To lock a sliding switch handle at OFF, the user pulls this piece out of the grip and hangs a padlock with a 6 mm shackle in it. Heights are from the handle's underside, y along the grip's width. The piece runs in a 5.3 mm slit that starts at y = 2.85; the grip's end has a step at height 57.5, from y = 2 to 19, where the grip is 13 mm thick. A 3 mm cross pin at y = 11, height 36 also backs a return spring, 4 mm in diameter and 24 mm long as fitted, below it. A wall of the handle from y = -0.5 to 2.85 has its underside at height 16 and can serve as a stop. Above the handle's tray lies a fixed plate, from 19.6 to 21.1 high: it is slotted for the grip up to y = 23.9, and a notch for this piece runs on to 29.2. Locked, it must hold 100 N on the handle. Indoor use, 2,000 a year.

Pulling one piece has to show a hole and block the handle, so blade, foot and cap are one zinc die casting. Folded sheet would need a separate cap.

The 5 mm blade lifts 9 mm, until a toe at its lower end meets the handle's wall. That brings a 7 mm hole just clear of the step, and the shackle then keeps the slide from dropping back.

The foot reaches to y = 28. At rest its top is 18.7 high, 0.9 mm under the fixed plate; lifted, it stands well through the notch. Only the 4.1 mm beyond the grip's slot bears on the notch's edge: 100 / (4.1 × 1.5) ≈ 16 MPa.

A window in the blade holds the spring and lets the pin pass, so pin and spring need no housing of their own. The cap fills the step and has six ribs for the fingers. The die parts on the blade's middle plane, with 2.5° of draft on the cap.

CAD program (FreeCAD, mm):

```python
"""Padlock slide. Pulled out at OFF, it shows its shackle hole and its bolt stands in the guide's notch; the toe is its stop."""

import math

import FreeCAD as App
import Part
from FreeCAD import Vector

PLAY = 0.3
WALL, DRAFT = 3, 1
TRAY_H = 19
STEP_Y = 2
STEP_Z = 57.5
PIN_AT = (11, 36)
PIN_D = 3
CAP_T, CAP_H, CAP_END, RIBS, RIB_PITCH, RIB_W, RIB_H = 13, 5.5, 19, 6, 3, 1.6, 0.8
BLADE_T, BLADE_Y, BLADE_Z, LIFT = 5, (3, 18), 4, 9
TOE, BOLT_Y, SHACKLE_D, SHACKLE_SUNK = 3.5, 28, 7, 5
SPRING_D, SPRING_L = 4, 24
SPRING_Z = PIN_AT[1] - PIN_D / 2 - SPRING_L


def drafted_halves(width, height, reach, y):
    """Two blocks that stand on STEP_Z, back to back at x = 0, and narrow on all four sides towards their ends."""
    inset = reach * math.tan(math.radians(2.5 * DRAFT))
    half = Part.makeWedge(
        -width / 2, 0, 0, inset, inset - width / 2,
        width / 2, reach, height, height - inset, width / 2 - inset,
    )
    return [
        half.rotated(Vector(0, 0, 0), Vector(0, 0, 1), angle).translated(Vector(0, y, STEP_Z))
        for angle in (-90, 90)
    ]


(y0, y1), toe_z = BLADE_Y, TRAY_H - WALL - LIFT
outline = [
    (y0 - TOE, BLADE_Z), (BOLT_Y, BLADE_Z), (BOLT_Y, TRAY_H - PLAY), (y1, TRAY_H - PLAY),
    (y1, STEP_Z + RIB_H), (y0, STEP_Z + RIB_H), (y0, toe_z), (y0 - TOE, toe_z),
]
points = [Vector(-BLADE_T / 2, y, z) for y, z in outline]
blade = Part.Face(Part.makePolygon(points + points[:1])).extrude(Vector(BLADE_T, 0, 0))
spring_slot = Part.makeBox(
    BLADE_T + 2, SPRING_D + PLAY, SPRING_L + PIN_D + PLAY,
    Vector(-BLADE_T / 2 - 1, PIN_AT[0] - (SPRING_D + PLAY) / 2, SPRING_Z),
)
shackle_hole = Part.makeCylinder(
    SHACKLE_D / 2, BLADE_T + 2,
    Vector(-BLADE_T / 2 - 1, (y0 + y1) / 2, STEP_Z - SHACKLE_SUNK), Vector(1, 0, 0),
)
blade = blade.cut(spring_slot).cut(shackle_hole)

cap_y = (STEP_Y + PLAY + CAP_END) / 2
cap = drafted_halves(CAP_END - STEP_Y - PLAY, CAP_H - RIB_H, CAP_T / 2 - RIB_H, cap_y)
ribs = []
for i in range(RIBS):
    ribs += drafted_halves(RIB_W, CAP_H, CAP_T / 2, cap_y + (i - (RIBS - 1) / 2) * RIB_PITCH)

result = blade.multiFuse(cap + ribs).removeSplitter()
Part.show(result)
```
